Between a robot's elbow and wrist runs a straight link with cables and an air hose inside.

- At each end a flange enters it with a sleeve 81.3 mm in diameter and 32 mm long; the flanges' shoulders stand 499 mm apart, and the link rests on both
- Each sleeve has four M4 threads, 90° apart, 16 mm from its shoulder, for button-head screws from outside
- Rubber bands with an 85.5 mm bore stretch over both ends
- Bending moment: 600 Nm at the elbow end at peak; torsion up to 200 Nm
- Light, since the elbow and shoulder motors carry it
- Clear bore of at least 60 mm
- White, indoors
- Quantity: 200 a year

I want stiffness for little weight, so this is a thin tube of large diameter. Extruded 6061-T6 of 88 mm with a 4 mm wall weighs about 1.4 kg at 499 mm, and the rubber bands grip it with 2.5 mm of stretch.

Extruded bores aren't accurate enough for glue. Both ends are bored to 81.5 mm, which leaves an even film of 0.1 mm round the sleeves. The bores are 34 mm deep, so that the tube's ends, not the sleeves, meet the flanges and set the length.

The wall is then 3.25 mm, with a section modulus of 17,700 mm³. At 600 Nm it sees 34 MPa, and even three times that at the screw holes is well below yield. The glue carries about 3.6 MPa in shear. Four 4.5 mm holes at each end take screws that hold the link while the glue sets and back it up later.

CAD program (FreeCAD, mm):

```python
"""Forearm tube."""

import FreeCAD as App
import Part
from FreeCAD import Vector

FOREARM = 686
EDGE = 0.5  # lead-in chamfers

ELBOW_PORT_X = 105
WRIST_PORT_X = 66

# A tube with a bonded flange and a rubber band at each end.
grip = 8  # of the flange that is screwed to it
d = 88
wall = 4
span = FOREARM - ELBOW_PORT_X - WRIST_PORT_X  # from port to port
sleeve = 32
screw = 4
socket = d - 2 * wall + 1.5  # the tube's ends are bored to this

CLEARANCE = {3: 3.4, 4: 4.5, 5: 5.5, 6: 6.6, 8: 9, 10: 11, 12: 13.5}


def turned(section):
    """A turned piece, from its section's (radius, z) corners."""
    points = [Vector(r, 0, z) for r, z in section]
    face = Part.Face(Part.makePolygon(points + points[:1]))
    return face.revolve(Vector(0, 0, 0), Vector(0, 0, 1), 360)


bore, depth, end = d - 2 * wall, sleeve + 2, span - 2 * grip

tube = turned([
    (socket / 2, EDGE),
    (socket / 2 + EDGE, 0),
    (d / 2, 0),
    (d / 2, end),
    (socket / 2 + EDGE, end),
    (socket / 2, end - EDGE),
    (socket / 2, end - depth),
    (bore / 2, end - depth - 1),
    (bore / 2, depth + 1),
    (socket / 2, depth),
])

holes = []
for z in (sleeve / 2, end - sleeve / 2):
    for out in (Vector(1, 0, 0), Vector(0, 1, 0), Vector(-1, 0, 0), Vector(0, -1, 0)):
        start = out * (bore / 2 - 0.5) + Vector(0, 0, z)
        holes.append(Part.makeCylinder(CLEARANCE[screw] / 2, wall + 1.5, start, out))

result = tube.cut(holes)
Part.show(result)
```
